Soft ice cream drips from a spout into a loose plastic tray. A cover inside the tray should let drips through, hide the pool and lift out for washing.

- Tray, inside: floor 352 × 118 mm with a 4 mm radius round its edge; mouth 357 × 123; depth 44.5.
- The cover stands on the tray's floor and stays below its rim.
- Spout: 14 mm opening, centred over the tray's length, 13.5 mm behind the middle of its width.
- Load: a dropped cone, or a hand with a cloth.
- It meets milk, sugar and detergent daily, and goes in and out without tools.
- 240 needed each year.

Daily washing calls for 304 stainless steel. The cover is one 1.2 mm sheet, cut by laser and bent down along both long sides. The flanges are its legs, so nothing is welded and both ends stay open for rinsing.

It is 336 × 110 mm and 41.5 high. The legs just stand on the flat of the floor, inside the 4 mm radius, and the top lies 3 below the tray's rim. Spills therefore stay in the tray.

A 40 mm hole in the middle reaches 20 mm back. The spout's axis is 13.5 back, so most drips fall straight through. A finger in the same hole lifts the cover out. Straight from the laser, that edge and all the other cut edges are sharp, and can cut the finger or the hand that washes the cover. Before the sheet is bent, every cut edge is therefore broken by 0.2 mm on both faces, round the hole and slots too.

Six slots of 5 × 56 mm, three on each side, drain what lands elsewhere.

The part in build123d (millimetres):

```python
"""Drip grid."""

from build123d import *

THIN = 1.21
BEND = 2  # inside radius of brake bends
EDGE_BREAK = 0.2  # taken off the cut edges before the sheet is bent
DRIP, DRIP_WALL = (364, 130, 48), 3.5
Z = Vector(0, 0, 1)
CUT = Mode.SUBTRACT


def both(size, middle=0):
    return (middle - size / 2, middle + size / 2)


def outline(points):
    """A sketch through corners (u, v); a third number rounds the corner, or chamfers it if it is negative."""
    plain = [tuple(p[:2]) for p in points]
    if sum(a[0] * b[1] - a[1] * b[0] for a, b in zip(plain, plain[1:] + plain[:1])) < 0:
        plain.reverse()
    with BuildSketch() as sketch:
        Polygon(*plain, align=None)
        for u, v, size in (p for p in points if len(p) > 2 and p[2]):
            corner = sketch.vertices().sort_by_distance((u, v, 0))[0]
            fillet(corner, size) if size > 0 else chamfer(corner, -size)
    return sketch.sketch


def rounded(wide, high, radius=0, at=((0, 0),)):
    with BuildSketch() as sketch:
        with Locations(*at):
            RectangleRounded(wide, high, radius) if radius else Rectangle(wide, high)
    return sketch.sketch


def discs(d, at=((0, 0),)):
    with BuildSketch() as sketch:
        with Locations(*at):
            Circle(d / 2)
    return sketch.sketch


def strip(path, t, radius=BEND):
    """The section of bent sheet whose one face follows the path; the metal lies to the left of it."""
    ways = [(Vector(b) - Vector(a)).normalized() for a, b in zip(path, path[1:])]
    near, far = [], []
    for point, a, b in zip(path, ways[:1] + ways, ways + ways[-1:]):
        turn = a.cross(b).Z
        inner = Vector(point) + Z.cross(a + b) * (t / (1 + a.dot(b)))
        near.append((*point, abs(turn) > 1e-6 and radius + t * (turn > 0)))
        far.append((inner.X, inner.Y, abs(turn) > 1e-6 and radius + t * (turn < 0)))
    return outline(near + far[::-1])


def prism(sketch, start, end, plane=Plane.XY, mode=Mode.ADD):
    extrude(plane.offset(start) * sketch, end - start, dir=plane.z_dir, mode=mode)


def along_x(sketch, start, end, mode=Mode.ADD):
    prism(sketch, start, end, Plane.YZ, mode)


def break_edges(sheet, t, size):
    """Chamfers the cut edges on both faces of a sheet."""
    normals = {}
    for face in sheet.faces():
        for edge in face.edges():
            normals.setdefault(edge, []).append(face.normal_at(edge @ 0.5))
    chamfer([edge for edge, ways in normals.items() if ways[0].dot(ways[-1]) < 0.5 and abs(edge.length - t) > 0.001], size)


high, deep = DRIP[2] - DRIP_WALL - 3, DRIP[1] - 20
with BuildPart() as drain:
    along_x(strip([(deep / 2, 0), (deep / 2, high), (-deep / 2, high), (-deep / 2, 0)], THIN), *both(DRIP[0] - 28))
    prism(rounded(5, 56, 2.4, [(side * x, 0) for side in (1, -1) for x in (85, 105, 125)]), 0, high, mode=CUT)
    prism(discs(40), 0, high, mode=CUT)
    break_edges(drain, THIN, EDGE_BREAK)

result = drain.part
```
